This part joins a bought drive wheel unit to the steering stem above it, and ends the steering travel at 90° each way.

Take the stem's axis as datum, x forward, heights from the floor. The stem is a 49.85 mm journal of 42CrMo4 steel that ends at 305 mm, level with the unit's flat top. That top has four M10 threads on a 110 mm circle, at 45° to x. A fixed round peg, 25 mm in diameter, stands 84 mm behind the axis, with its lower end at 308 mm. A fixed tube begins at 375 mm.

At peak the wheel pushes 2,400 N at the floor, forwards or backwards. The operator can press about 60 N m against the stop. Road spray reaches everything. We build 200 a year.

The floor push makes 2,400 x 0.305 = 732 N m at the joint. The screws sit 78 mm apart along x, so each carries 732 / 0.078 / 2 = 4.7 kN. A 15 mm S355 plate is stiff enough to spread that into the stem, to which it is welded through a 50.2 mm bore. The stem's 42CrMo4 hardens beside a cold weld and can crack, so the joint is preheated to about 250 °C, welded with low-hydrogen filler and cooled slowly. Against the spray the plate and the open stem above it are powder coated after welding, with the stem masked only from 370 mm up, just short of the tube. Four 11 mm holes take the unit's screws.

The stop comes free with the laser cut. In front the rim has a radius of 94 mm; behind, it is cut back to 70 mm and passes the peg with 1.5 mm to spare. The two steps lie 12.5 mm ahead of the axis, exactly the peg's radius, so each meets it after 90°. The plate overlaps the peg by 12 mm in height. At 60 N m the contact force is only 60 / 0.084 = 714 N, so the edge needs no hardening.

CAD program (build123d, mm):

```python
"""Steering flange."""

from functools import cache
from build123d import *

clear = {3: 3.4, 4: 4.5, 5: 5.5, 6: 6.6, 8: 9, 10: 11, 12: 13.5, 16: 17.5}
drive_circle = 110
flange_t = 15
flange_r = 94
flange_relief = 70
stop_d = 25
lower_bush = (50, 65, 30)


@cache
def make_steering_flange():
    """Its rim is cut back behind, and the two steps meet the stop at full lock. Its underside is z = 0, 305 mm above the floor."""
    with BuildPart() as flange:
        with BuildSketch():
            Circle(flange_r)
            with Locations((stop_d / 2, 0)):
                Rectangle(2 * flange_r, 2 * flange_r, align=(Align.MAX, Align.CENTER), mode=Mode.SUBTRACT)
            Circle(flange_relief)
        extrude(amount=flange_t)
        Hole((lower_bush[0] + 0.2) / 2)
        with PolarLocations(drive_circle / 2, 4, 45):
            Hole(clear[10] / 2)
    return flange.part


result = make_steering_flange()
```
